We need 400 roof plates a year for a light quadcopter with a strapped-on battery. The plate ties together eight posts with M2 threads, at (±12.5, -73.2), (±10, -50), (±10, -13.2) and (±9, 27) mm from the aircraft's centre, y counted aft. The 87 g pack is 33 mm wide, spans y -26.5 to 33.6 and rests on a pad 1.2 mm thick and 35 mm long, centred on y 6.9. A 12 mm strap goes round pack and plate at the same place and may creep along by 10 mm at most. A power plug of 10.2 x 5.2 mm stands up through the plate at (0, -51.6), and its holder pushes up from below with 40 N when the plug is pulled. An antenna holder 10.2 mm across rises past the edge at (17.6, -59.4). The hood of the tilting camera rises past the front edge, midway between the posts at y -73.2; at the plate's height it is up to 13 mm wide and reaches back to y -67.9.

The pack sets the screw heads. Four of the posts lie under it, and an ordinary M2 cap head, 2 mm tall, would touch a pack that sits only 1.2 mm up. Those four holes are countersunk at 90° to 3.8 mm, in lobes of 4 mm radius, which leave 2.1 mm round the sink. The other four are plain 2.2 mm holes.

Between the lobes the edge runs straight for 25 mm at 23.4 mm width. The strap lies there, and the lobes stop it after about 7 mm of creep.

The plug's opening is 10.5 x 5.5 mm. It lies between the two posts at y -50, so the 40 N from the holder reaches their screws over a short span. A hollow of 5.4 mm radius clears the antenna holder by 0.3 mm. The front edge is hollowed back to y -64.3 and clears the camera's hood by more than 2 mm. Two triangular openings lie near the nose. The plate is routed from 1.5 mm 7075-T6 sheet, then countersunk and anodised black.

The model, in CadQuery:

```python
"""Top plate."""

from math import acos, atan2, cos, hypot, sin
import cadquery as cq

SIDES = (1, -1)
M2_CLEAR = 2.2
SINK_D = 3.8
PLATE_T = 1.5
BODY_HALF = 13.4
NOSE_POST, FRONT_POST, MID_POST = (12.5, -73.2), (10, -50), (10, -13.2)
REAR_POST = (9, 27)
SLEEVE_R = 2.9
DECK_LOBE_R = 4
UPRIGHT_AT = (17.6, -59.4, 14.3)
XT_Y = -51.6
XT_W = 10.2
XT_T = 5.2
DECK_HALF = 11.7


def both(*places):
    """Places on the left side, and their twins on the right."""
    return [(s * p[0], *p[1:]) for p in places for s in SIDES]


def whole(half):
    """A closed outline from its left half, front to rear."""
    return half + [(-x, y, r) for x, y, r in half[::-1] if x]


def contour(circles):
    """The outline of a band laid anticlockwise round circles (x, y, r); a negative radius is a hollow."""
    spans = []
    for (x0, y0, r0), (x1, y1, r1) in zip(circles, circles[1:] + circles[:1]):
        a = atan2(y1 - y0, x1 - x0) - acos((r0 - r1) / hypot(x1 - x0, y1 - y0))
        spans.append(((x0 + r0 * cos(a), y0 + r0 * sin(a)), (x1 + r1 * cos(a), y1 + r1 * sin(a))))
    outline = cq.Workplane("XY").moveTo(*spans[0][0])
    for (_, b), (c, _) in zip(spans, spans[1:] + spans[:1]):
        outline = outline.lineTo(*b).tangentArcPoint(c, relative=False)
    return outline.close()


DECK_SCREWS = both(MID_POST, REAR_POST)
TOP_VENT = [(2.2, -60.4), (8.8, -64.4), (8.8, -56.6)]

hollow = DECK_HALF + 8
plate = contour(whole([(0, -69.3, -5), (5.5, -72, -4.1), (*NOSE_POST, SLEEVE_R), (BODY_HALF + 3, -68.2, -3),
                       (BODY_HALF - 1.5, -64.6, 1.5), (*UPRIGHT_AT[:2], -5.4), (*FRONT_POST, 3.4), (hollow, -40, -8),
                       (hollow, -21, -8), (*MID_POST, DECK_LOBE_R), (hollow, -5, -8), (hollow, 20, -8),
                       (*REAR_POST, DECK_LOBE_R)])).extrude(PLATE_T)

vent = cq.Workplane("XY").polyline(TOP_VENT).close().extrude(PLATE_T).edges("|Z").fillet(0.8)
xt_slot = (
    cq.Workplane("XY")
    .center(0, XT_Y)
    .rect(XT_W + 0.3, XT_T + 0.3)
    .extrude(PLATE_T)
    .edges("|Z")
    .fillet(0.9)
)
plate = plate.cut(vent).cut(vent.mirror("YZ")).cut(xt_slot)

result = (
    plate.copyWorkplane(cq.Workplane("XY", origin=(0, 0, PLATE_T)))
    .pushPoints(both(NOSE_POST, FRONT_POST))
    .hole(M2_CLEAR)
    .copyWorkplane(cq.Workplane("XY", origin=(0, 0, PLATE_T)))
    .pushPoints(DECK_SCREWS)  # the heads under the battery are sunk
    .cskHole(M2_CLEAR, SINK_D, 90)
)
```
